Close the bottom of a welded machine cabinet, 1400 × 880 mm outside. Sizes are from the outside faces.
- Rests on a ring of 50 mm wide beams that begins 2 mm in; the 2 mm skins stand outside them.
- Corner posts, 50 × 50 mm, begin 2 mm in and pass through this level.
- Four M20 stems of the levelling feet rise through it when the cabinet stands on its castors: 235 mm from the ends, 70 mm from the sides.
- Two upright door stops and four M6 earth studs are welded on top.
- Load: a 15 kg tool box set down anywhere.
- Chips and coolant mist.
- 200 a year.

A flat sheet does this job, laser cut from S235 so that it welds to the beams and takes the earth studs.

It measures 1376 × 856 mm. Its edge ends 10 mm short of the skins and rests 40 mm on the beams, so it can be welded along the edge from above. The corners are notched to pass the posts with 2 mm to spare, which takes up the scatter of a welded frame. Four Ø24 holes let the M20 stems through with 2 mm all round. When the cabinet stands on its feet, the stems end 30 mm below the sheet, and the sheet alone would leave these holes open to chips and mist. So each hole is closed by a push-in plug for Ø24 in 3 mm sheet, pressed in from above once the cabinet stands on its feet and taken out before it is let down on its castors.

Thickness is set by stiffness. Over the 776 mm clear width, 15 kg in the middle bends a 3 mm plate by about 0.016·P·b²/D = 2.7 mm, and a 2 mm plate by 9 mm. That formula leaves out the sheet's tension between its welded edges, which counts once the sag passes half the thickness; with it the two sag about 2 mm and 3 mm. So 2 mm would do for sag alone, but it has under a third of the bending stiffness, and would drum and warp more at the welds. No folds are needed, because the beams hold all four edges.

The part in FreeCAD (millimetres):

```python
"""Floor. The origin is the middle of the cabinet, at the top of the beams; z points up."""

import FreeCAD as App
import Part
from FreeCAD import Vector

CABINET_L = 1400
CABINET_W = 880
SKIN = 2
FLOOR_T = 3
FRAME = 50
INSET = SKIN + FRAME
FOOT_X = 235
WHEEL_Y = 70

length = CABINET_L - 2 * SKIN - 20
width = CABINET_W - 2 * SKIN - 20
floor = Part.makeBox(length, width, FLOOR_T, Vector(-length / 2, -width / 2, 0))

notch_size = 2 * INSET + 4
notch = Part.makeBox(notch_size, notch_size, FLOOR_T + 2, Vector(-notch_size / 2, -notch_size / 2, -1))
notch = notch.makeFillet(3, [e for e in notch.Edges if e.BoundBox.ZLength > 1])

cutters = []
for sx in (-1, 1):
    for sy in (-1, 1):
        cutters.append(notch.translated(Vector(sx * CABINET_L / 2, sy * CABINET_W / 2, 0)))
        # the feet's stems rise through it when the station stands on its castors; on its feet, push-in plugs close the holes
        cutters.append(Part.makeCylinder(12, FLOOR_T + 2, Vector(sx * (CABINET_L / 2 - FOOT_X), sy * (CABINET_W / 2 - WHEEL_Y), -1)))

result = floor.cut(cutters)
Part.show(result)
```
